Twenty-one high-voltage leads rise side by side through a notched insulating rail inside an oil transformer. The notches are open at the front so that the leads can be laid in. This part then shuts them.

- Rail: front edge straight, 800 mm long and 12 mm high.
- Notches: 8 mm wide and 8 mm deep. The outermost are centred 385 mm either side of the rail's middle; most are 15.7 mm apart.
- Leads: 8 mm over their paper, flush with the rail's front.
- Room in front: the assembly is lowered through the tank's opening, which leaves 17 mm at the rail's ends.
- Load: in a short circuit the leads carry 3.64 A / 4% = 91 A. Even at the first peak, neighbours push each other with less than 1 N per metre.
- Voltage: 10 kV. Immersed in mineral oil at up to about 80 °C.
- One per transformer, 200 a year.

Since the leads hardly push, the keeper only has to stop them from slipping out. A plain strip does that, sawn from laminated pressboard, which insulates and is at home in hot oil.

One strip of 800 mm closes all 21 notches at once. It runs the rail's full length because the outermost notches end only 11 mm from the rail's ends, and that last piece of edge is needed to fix it.

It is 12 mm wide, like the rail's edge, so it bears on the whole of the 7.7 mm lands between neighbouring notches. These give enough surface for glue. The strip therefore has no holes, and no metal screws stand among the 10 kV leads.

At 6 mm thick it is stiff enough to handle in one length, and leaves 11 mm to the tank's opening at the rail's ends.

The model, in OpenSCAD:

```openscad
// Lead keeper.

$fn = 96;

RING_T = 12;
CLEAT_L = 800;
KEEPER_T = 6;

// Flat bar along x, lying on z = 0.
module flat_bar(l, w, t) {
    translate([-l / 2, -w / 2, 0])
        cube([l, w, t]);
}

flat_bar(CLEAT_L, RING_T, KEEPER_T);
```
